At the rear, a robot vacuum cleaner rests on two free rollers, 1.1 N on each, that roll forward at 0.2 m/s and must also let the tail slide sideways when the front steers. Each turns on a fixed steel pin of 2 mm, 10.5 mm above the floor; from the roller's middle, two drafted ribs of the pocket stand to each side along the pin, at 5.2 mm by the pocket's roof and 5.3 mm beside the hub, and the pocket is 13.6 mm wide and at least 12.5 mm in radius above the pin. Dust and hair reach it, nobody will oil it, and 200,000 are wanted yearly.

Sliding sideways is the unusual demand, because these rollers do not steer. A flat tread would drag over its whole width, so the outside is crowned to a narrow ridge, 0.6 mm wide and 21 mm across, that falls by 1.6 mm in radius towards the sides.

Acetal runs on steel without oil and slides easily on the floor, so the roller is one moulding with no bush or tyre. The bore is 2.15 mm for the 2 mm pin. At 0.2 m/s the roller makes 0.2 / (π x 0.021) = 3 turns a second, which is gentle for a plain bearing.

The hub is 10 mm long, half a millimetre proud of the rim on each side. It therefore meets the ribs first, with 0.3 mm of play at each end, and the rim never rubs. A web of 1.6 mm joins hub and rim. The mould parts round the ridge, and both sides are alike.

CAD program (FreeCAD, mm):

```python
"""Roller. It turns on its pin, which stands still."""

import math

import FreeCAD as App
import Part
from FreeCAD import Vector

LEAD_IN = 0.3
SHAFT_BORE = 2.15
ROLLER_D = 21
ROLLER_W = 9
ROLLER_HUB = ROLLER_W + 1

r, w, hub, hole = ROLLER_D / 2, ROLLER_W / 2, ROLLER_HUB / 2, SHAFT_BORE / 2

# Upper half of the web, hub and bore, then its mirror image below z = 0
upper = [(r - 1.6, w), (r - 2.7, w), (r - 2.9, 0.8), (2.6, 0.8), (2.4, hub), (hole + LEAD_IN, hub), (hole, hub - LEAD_IN)]
lower = [(x, -z) for x, z in reversed(upper)]
inside = Part.makePolygon([Vector(x, 0, z) for x, z in upper + lower])
rim = Part.makePolygon([Vector(x, 0, z) for x, z in [(r - 0.3, -0.7), (r, -0.3), (r, 0.3), (r - 0.3, 0.7)]])

# The tread bulges outwards with a radius of 7
start, end = Vector(r - 0.3, 0, 0.7), Vector(r - 1.6, 0, w)
chord = end - start
rise = 7 - math.sqrt(7**2 - (chord.Length / 2) ** 2)
middle = (start + end) * 0.5 + Vector(chord.z, 0, -chord.x) * (rise / chord.Length)
upper_arc = Part.Arc(start, middle, end).toShape()
lower_arc = Part.Arc(
    Vector(end.x, 0, -end.z), Vector(middle.x, 0, -middle.z), Vector(start.x, 0, -start.z)
).toShape()

profile = Part.Face(Part.Wire(inside.Edges + [lower_arc] + rim.Edges + [upper_arc]))
roller = profile.revolve(Vector(0, 0, 0), Vector(0, 0, 1), 360)

result = roller
Part.show(result)
```
